This housing carries a robot's last joint and its offset drive; 120 a year. Origin: bend axis (x) crosses tool axis; f runs toward the tool, z sideways.

- Hand body: face at f 77, x −151 to 52. M8 threads at x −18, 10, 38, z ±55. Two 8 mm dowels at x 37, z ±28, 6 proud.
- Motor: flange on f 77, axis at x −84; pilot 95 × 3; four M8 on 115 mm, at 45 degrees. Its gear: 88 across, f 81 to 111.
- Reducer, on the tool axis: seats at f 151; pilot 160 × 22; twelve M6 × 50 on 175 mm, first at 15 degrees, through its 14 mm flange and 24 mm of a guard ring. Its gear: 88 across, f 91 to 121.
- Both gears run in grease, renewable from outside.
- Peaks: 1.5 kN m bending, 1.1 kN m twist.
- Room: z ±72 (±65 for x below −72) up to f 150; also 102 mm radius round the tool axis from f 121 to 151.

Two axes 84 mm apart in one closed room call for a casting. A356, sand cast and then milled, keeps weight off the wrist.

The shape follows the room: a brow 118 mm wide over the motor's gear, a jaw 140 wide at the joint, and a round nose of 100 mm radius for the reducer. The reducer's seat is 23 mm deep and leaves a 5 mm floor that ties nose to jaw. The motor's 95 mm bore runs on for 36 mm, so it also houses the 88 mm gear, with 15 mm of metal in front. As drawn, the sides of brow and jaw have no draft, and the inside corners where they meet the nose are sharp. Before the pattern is made, those sides need 1 degree, added outside, and those corners 3 mm rounds; the room allows both.

Six M8 screws clamp a 10 mm wall to the hand. They go in through the reducer's opening, so none shows outside. Bending of 1.5 kN m about the edge at x 52 pulls the furthest two with about 8 kN each. The dowel holes are reamed and blind.

Two M10 × 1 plug holes in the side are meant to let fresh grease in and old grease out. As drawn, they miss that: they stand 18 mm apart over the motor's gear, so fresh grease takes the short way out and the old stays round the reducer's gear. Before the part is made, the hole at x −102 must move to the opposite side of the jaw, to x 24, f 105, z −70, where it opens through a 7 mm wall beside the reducer's gear, so that grease passes both gears on its way out. It needs a taper plug without a head, as the room leaves only 2 mm there. Grease then goes in by portions, with the axis run in between.

CAD program (build123d, mm):

```python
"""Axis 6 gear case. The brief's f runs along -y here: f 77 is y = -77."""

import math
from functools import cache
from typing import NamedTuple
from build123d import *

PITCH = {3: 0.5, 4: 0.7, 5: 0.8, 6: 1, 8: 1.25, 10: 1.5, 12: 1.75, 16: 2, 20: 2.5}
CLEARANCE = {3: 3.4, 4: 4.5, 5: 5.5, 6: 6.6, 8: 9, 10: 11, 12: 13.5, 16: 17.5}
COUNTERBORE = {4: 8, 5: 10, 6: 11, 8: 15, 10: 18, 12: 20, 16: 26}
SPOT_FACE = {5: 11, 10: 22, 16: 30}
LEAD_IN = 1
DRAFT = 1
MILLED_PLAY = 0.1
DOWEL_ROOM = 0.5  # at each end of a pin that is shut in between two blind holes
PLUG_THREAD = (10, 1)
FLIP = Rot(0, 180, 0)
CUT = Mode.SUBTRACT


def facing(way, x=0, y=0, z=0):
    """A place whose z points along one axis of its link."""
    u, w = {"+x": ((0, 1, 0), (1, 0, 0)), "-x": ((0, -1, 0), (-1, 0, 0)), "+y": ((-1, 0, 0), (0, 1, 0)),
            "-y": ((1, 0, 0), (0, -1, 0)), "+z": ((1, 0, 0), (0, 0, 1)), "-z": ((-1, 0, 0), (0, 0, -1))}[way]
    return Location(Plane(origin=(x, y, z), x_dir=u, z_dir=w))


def up(z):
    return Pos(0, 0, z)


def polar(radius, angle):
    return radius * math.cos(math.radians(angle)), radius * math.sin(math.radians(angle))


def circle_of(count, diameter, start=None):
    start = 180 / count if start is None else start
    return tuple(polar(diameter / 2, start + k * 360 / count) for k in range(count))


def corners_of(width, height):
    return tuple((u * width / 2, v * height / 2) for u, v in ((1, 1), (-1, 1), (-1, -1), (1, -1)))


class Holes(NamedTuple):
    """Like holes. Each place is a mouth, with z out of the metal; a counterbore (d, height) stands above the mouth."""
    places: tuple
    d: float
    depth: float
    kind: str = "drilled"  # or "tapped", "reamed"
    through: bool = True
    counterbore: tuple = ()
    fine: float = 0

    @property
    def pitch(self):
        return self.fine or PITCH[self.d]

    @property
    def core(self):
        return {"tapped": lambda: round(self.d - self.pitch + 0.01, 1), "reamed": lambda: self.d - 0.2, "drilled": lambda: self.d}[self.kind]()

    @property
    def drill_depth(self):
        return self.depth + (2 * self.pitch if self.kind == "tapped" and not self.through else 0)


def holes_at(at, spots, d, depth, kind="drilled", through=True, **more):
    return Holes(tuple(at * Pos(u, v) for u, v in spots), d, depth, kind, through, **more)


def plug_holes(at, spots, depth):
    return holes_at(at, spots, PLUG_THREAD[0], depth, "tapped", fine=PLUG_THREAD[1])


class Bolting(NamedTuple):
    """Screws that hold a piece of thickness grip on a face. at is that face, with z toward the heads."""
    size: int
    length: int
    grip: float
    spots: tuple
    at: Location = Location()
    sunk: float = 0
    button: bool = False
    spot_faced: bool = False
    washer: float = 0  # its thickness

    def on(self, at):
        return self._replace(at=at * self.at)

    @property
    def seats(self):
        return tuple(self.at * Pos(u, v, self.grip + self.washer) for u, v in self.spots)

    @property
    def clearance(self):
        recess = ((SPOT_FACE if self.spot_faced else COUNTERBORE)[self.size], self.sunk) if self.sunk else ()
        return holes_at(self.at * up(self.grip), self.spots, CLEARANCE[self.size], self.grip, counterbore=recess)

    @property
    def threads(self):
        return holes_at(self.at, self.spots, self.size, math.ceil(self.length - self.grip - self.washer + 1.5 * PITCH[self.size]), "tapped", False)

    def threads_through(self, wall):
        return holes_at(self.at, self.spots, self.size, wall, "tapped")


class Seat(NamedTuple):
    """A bored seat with a lead-in. at is its mouth, with z out of the metal."""
    at: Location
    d: float
    depth: float
    floor: bool = True
    lead_in: float = LEAD_IN


def pilot_seat(at, d, depth, floor=True):
    """The seat of a bought pilot. Over 100 it is milled, not bored, and so has more play."""
    return Seat(at, d + MILLED_PLAY * (d > 100), depth, floor)


class Reducer(NamedTuple):
    """A cycloidal unit. Its output face is z = 0, and the case's flange lies between the two heights of "shoulder"."""
    name: str
    pilot: float
    flange: float
    length: float
    shoulder: tuple
    output: float
    bore: float
    case_screws: tuple  # size, places
    output_screws: tuple
    through_grip: float  # 0: the output is tapped
    nose: float  # where the case starts
    race: float  # section of a main bearing
    ratio: float
    grams: tuple  # case, output, input, each main bearing, seal
    input_play: float = 0.06  # on a diameter; an input that rides on its motor's shaft has more, and no bearing of its own


class Motor(NamedTuple):
    """An AC servo motor with an IEC flange at z = 0 and its shaft toward -z."""
    name: str
    torque: float  # rated, N m
    side: float
    length: float
    flange: float
    pilot: tuple
    screws: tuple  # size, bolt circle
    shaft: tuple
    bearings: tuple  # bore, outside, width, height of each
    stator: tuple  # outside, bore, from, to
    brake: tuple  # outside, from, to
    resolver: tuple
    tail: tuple  # round rear cap: across, length
    plug: tuple  # across, half the pitch, height on the motor
    grams: tuple  # housing, stator, rotor, front and rear bearing, brake, resolver


WRIST_MOTOR = Motor("AC servo motor 100 mm 400 V 2.2 kW 7 N m, to 4500 rpm, IP65, with shaft seal, resolver and 24 V brake of 9 N m", 7, 100, 160, 10, (95, 3), (8, 115), (19, 32),
                    ((25, 47, 12, 0), (15, 32, 9, 103)), (88, 50, 16, 99), (70, 114, 136), (37, 140, 156), (76, 22), (18, 10, 100), (1550, 2300, 1050, 70, 30, 520, 110))
WRIST_REDUCER = Reducer("cycloidal reducer 190 mm, 81:1, 784 N m", 160, 190, 64, (28, 42), 130, 35, (6, circle_of(12, 175)), (10, circle_of(12, 100)), 42, 8, 12, 81, (2900, 4200, 460, 360, 20))


def case_screws(reducer, at, length, from_input=False, extra=0):
    size, spots = reducer.case_screws
    front, back = reducer.shoulder
    return Bolting(size, length, back - front + extra, spots, at * (up(front) if from_input else up(back) * FLIP))


def motor_screws(motor, at, length):
    return Bolting(motor.screws[0], length, motor.flange, circle_of(4, motor.screws[1]), at)


WRIST_MODULE = 2
BOX_X = (-151, 52)
BOX_HALF = 59
BOX_Y = (-77, 92)
BARREL_X = -70
JAW_HALF = 70
GEAR_6_TEETH = 42
OUTPUT_6_Y = -193
MOTOR_6_OFF = WRIST_MODULE * GEAR_6_TEETH
REDUCER_6_AT, MOTOR_6_AT = facing("+y", y=OUTPUT_6_Y), facing("+y", -MOTOR_6_OFF, BOX_Y[0]) * Rot(0, 0, 90)
SEAT_6_Y = OUTPUT_6_Y + WRIST_REDUCER.shoulder[1]
NOSE_R, NOSE_Y, BROW_Y, BROW_R, GEAR_CASE_6_WALL = 100, -123, -128, 38, 10
JAW_AT = facing("-y", y=BOX_Y[0])
JAW_SCREWS = Bolting(8, 25, GEAR_CASE_6_WALL, tuple((x, z) for x in (-18, 10, 38) for z in (-55, 55)), JAW_AT)
JAW_DOWELS, JAW_DOWEL, JAW_DOWEL_OUT = ((37, 28), (37, -28)), (8, 16), 6  # shut in between two blind holes
GEAR_6_ROOM = (-28, 46, 63, 47)  # from, to, half width, radius round the wheel
CASE_6_SEAT = pilot_seat(facing("-y", y=SEAT_6_Y), WRIST_REDUCER.pilot, 23)  # its floor ties the nose to the jaw
PINION_6_SEAT = Seat(MOTOR_6_AT, WRIST_MOTOR.pilot[0], 36)
GEAR_CASE_6_PLUGS = plug_holes(facing("+z", -MOTOR_6_OFF, -97, BOX_HALF), ((0, 0), (-18, 0)), 17)  # grease
MOTOR_6_SCREWS = motor_screws(WRIST_MOTOR, MOTOR_6_AT, 25)
GUARD_GRIP = 24
CASE_6_SCREWS = case_screws(WRIST_REDUCER, REDUCER_6_AT, 50, extra=GUARD_GRIP)


def plane_y(y):
    return Plane.XZ.offset(-y)


def plane_z(z):
    return Plane.XY.offset(z)


def outline(plane, corners, radius=0):
    """A sketch through corners (u, v) or (u, v, radius)."""
    with BuildSketch(plane) as sketch:
        Polygon(*(c[:2] for c in corners), align=None)
        for c in corners:
            if r := c[2] if len(c) > 2 else radius:
                fillet(sketch.vertices().sort_by_distance((c[0], c[1], 0))[0], r)
    return sketch.sketch


def oblong(plane, width, height, radius=0, centre=(0, 0)):
    return outline(plane, [(centre[0] + u, centre[1] + v) for u, v in corners_of(width, height)], radius)


def spin(corners, at=Location(), mode=Mode.ADD):
    """Revolves a section (radius, height) about the z axis of a place."""
    revolve(outline(Plane.XZ, corners).moved(at), Axis(at.position, Plane(at).z_dir), mode=mode)


def block(x0, x1, y0, y1, z0, z1, mode=Mode.ADD, radius=0):
    extrude(oblong(plane_z(z0), x1 - x0, y1 - y0, radius, ((x0 + x1) / 2, (y0 + y1) / 2)), z1 - z0, dir=(0, 0, 1), mode=mode)


def rise(plane, sketch, amount, taper=0, mode=Mode.ADD):
    extrude(sketch, abs(amount), dir=plane.z_dir * math.copysign(1, amount), taper=taper, mode=mode)


def prism(plane, corners, amount, radius=0, taper=0, mode=Mode.ADD):
    rise(plane, outline(plane, corners, radius), amount, taper, mode)


def drafted(height):
    return abs(height) * math.tan(math.radians(DRAFT))


def bore(*seats, stock=0):
    for seat in seats:
        r, lead, depth = seat.d / 2 - stock, seat.lead_in * (not stock), seat.depth - stock * (1 if seat.floor else -1)
        if depth > 0:
            spin([(0, stock), (r + lead, stock), *([(r, -lead)] if lead else []), (r, -depth), (0, -depth)], seat.at, CUT)


def hole_tool(holes):
    r, over = holes.d / 2, 1 if holes.through else 0
    top = holes.counterbore[1] + 0.5 if holes.counterbore else 0.5
    mouth = [(holes.counterbore[0] / 2, top), (holes.counterbore[0] / 2, 0), (r, 0)] if holes.counterbore else [(r, top)]
    point = [(holes.core / 2, -holes.depth), (holes.core / 2, -holes.drill_depth)] if holes.drill_depth > holes.depth else []
    with BuildPart() as tool:
        spin([(0, top), *mouth, (r, -holes.depth - over), *point, (0, -holes.drill_depth - over)])
    return tool.part


def drill(*patterns):
    for holes in patterns:
        tool = hole_tool(holes)
        add([tool.moved(at) for at in holes.places], mode=CUT)


TILT_DOWELS = holes_at(JAW_AT, JAW_DOWELS, JAW_DOWEL[0], JAW_DOWEL[1] - JAW_DOWEL_OUT + DOWEL_ROOM, "reamed", False)
GEAR_CASE_6_DOWELS = Holes(tuple(at * FLIP for at in TILT_DOWELS.places), JAW_DOWEL[0], JAW_DOWEL_OUT + DOWEL_ROOM, "reamed", False)


def gear_6_room(less=0):
    x0, x1, half, radius = GEAR_6_ROOM
    with BuildSketch(plane_y(BOX_Y[0] - GEAR_CASE_6_WALL - less)) as plan:
        add(oblong(Plane.XY, x1 - x0 - 2 * less, 2 * (half - less), 8.5 - less, ((x0 + x1) / 2, 0)))
        Circle(radius - less)
        add(oblong(Plane.XY, 20, 2 * half, 0, (x1 + 10 - less, 0)), mode=CUT)
    return plan.sketch


@cache
def make_axis_6_gear_case(stock=0):
    back = BOX_Y[0] + stock
    with BuildPart() as part:
        prism(plane_z(-BOX_HALF), ((BOX_X[0], BROW_Y, BROW_R), (0, BROW_Y), (0, back), (BOX_X[0], back)), 2 * BOX_HALF)
        block(BARREL_X, BOX_X[1], NOSE_Y - 5, back, -JAW_HALF, JAW_HALF)
        spin([(0, SEAT_6_Y - stock), (NOSE_R, SEAT_6_Y - stock), (NOSE_R - drafted(28), NOSE_Y, 4), (0, NOSE_Y)], facing("+y"))
        extrude(gear_6_room(stock), 50, dir=(0, -1, 0), mode=CUT)
        bore(CASE_6_SEAT, PINION_6_SEAT, stock=stock)
        if not stock:
            drill(CASE_6_SCREWS.threads, MOTOR_6_SCREWS.threads, JAW_SCREWS.clearance, GEAR_CASE_6_DOWELS, GEAR_CASE_6_PLUGS)
    return part.part


result = make_axis_6_gear_case()
```
